This leg carries one plough body under a steel tube. Sizes are in mm: x forward and y up from the middle of the leg unit's seats, z sideways from the leg's middle.

- The tube is 80 wide and 100 high with an 8 wall, and ends at x = -790. Its underside is at y = -50.
- A skimmer's foot under the tube reaches back to x = -638.
- The body's frame plate lies flat against the leg at z = 18, with two M20 bolts at (-875, -625) and (-843, -735).
- The point's tip is at (-220, -875). A stone pushes it rearward with 10 kN before the unit gives way; a glancing one can push it as hard sideways.
- Soil and trash must flow past.
- 4,000 a year.

The sideways push is the hard case, because the point stands far ahead of the leg. Halfway down, the leg is a section of 88 x 36 mm, 676 mm behind the tip, and 10 kN twists it with 6.8 kNm. That gives about 240 MPa of shear, while S355 yields at 205. So the leg is 42CrMo4, quenched and tempered to 36 HRC after it is welded to the tube.

At 4,000 a year a drop forging pays for its dies. The leg is a rearward bow between two arcs, which keeps the space behind the point open for soil and trash. The front edge is blunt and the rear edge tapers. Both slope from one parting plane, as the dies need.

The root flares to 76 mm, so that it stands under the tube's side walls instead of its thin floor. Its top falls away by 3.5 mm to each side, and the weld fills that gap. The two 21 mm bolt holes are drilled in a jig.

The part in FreeCAD (millimetres):

```python
"""Leg."""

import FreeCAD as App
import Part
from FreeCAD import Vector

SPINE = (80, 100)
LEG_FRONT, LEG_BACK, LEG_T, LEG_FOOT = ((-262, -500), 590), ((-190, -500), 750), 36, -775  # centre and radius of each edge
LEG_ROOT, LEG_BOLTS = 76, [(-875, -625), (-843, -735)]
LEG_FLARE = {90: 1, 45: 1.4, 0: 2.6}  # so far below the spine, so many times as thick


def symmetric(*half):
    """Corners on both sides of the x axis."""
    return [*half, *[(x, -y) for x, y in reversed(half) if y]]


def turned(centre, radius, *half):
    """A ring revolved about z at centre from half its (r, z) corners, the middle ones rounded."""
    axis = Vector(*centre, 0)
    corners = [axis + Vector(r, 0, z) for r, z in symmetric(*half)]
    profile = Part.Face(Part.makePolygon(corners + corners[:1]))
    ring = profile.revolve(axis, Vector(0, 0, 1), 360)
    middle = [e for e in ring.Edges if isinstance(e.Curve, Part.Circle) and abs(e.Curve.Radius - half[1][0]) < 1e-3]
    return ring.makeFillet(radius, middle)


def leg_blade():
    """Thick in front and tapering rearwards. Its root flares to stand on the spine's side walls, where welds fill the tube's corners."""
    (front_centre, front), (back_centre, back), top = LEG_FRONT, LEG_BACK, -SPINE[1] / 2
    ring = turned(front_centre, 17, (front, 0), (front + 4.5, LEG_T / 2), (front + 250, LEG_T / 2)).common(
        turned(back_centre, 38, (back, 0), (back - 15, LEG_T / 2), (back - 250, LEG_T / 2))
    )

    def blade_from(below):
        """The blade from so far below the spine downwards."""
        corner = Vector(front_centre[0] - 1000, top - below - 1500, -50)
        return ring.common(Part.makeBox(1000, 1500, 100, corner))

    sections = []
    for below, wider in LEG_FLARE.items():
        cut = max(blade_from(below).Faces, key=lambda face: face.CenterOfMass.y)
        widen = App.Matrix()
        widen.scale(1, 1, wider)
        sections.append(cut.transformGeometry(widen).Wires[0])
    root = Part.makeLoft(sections, True, False, False, 8)

    # both ends have draft
    corners = [
        Vector(0, y, z)
        for y, z in symmetric((LEG_FOOT, 0), (LEG_FOOT + 8, LEG_ROOT / 2), (top - 3.5, LEG_ROOT / 2), (top, 0))
    ]
    ends = Part.Face(Part.makePolygon(corners + corners[:1])).extrude(Vector(-1000, 0, 0))
    return blade_from(max(LEG_FLARE)).fuse(root).common(ends)


bolts = [Part.makeCylinder(21 / 2, 2 * LEG_ROOT, Vector(x, y, -LEG_ROOT)) for x, y in LEG_BOLTS]

result = leg_blade().cut(bolts)
Part.show(result)
```
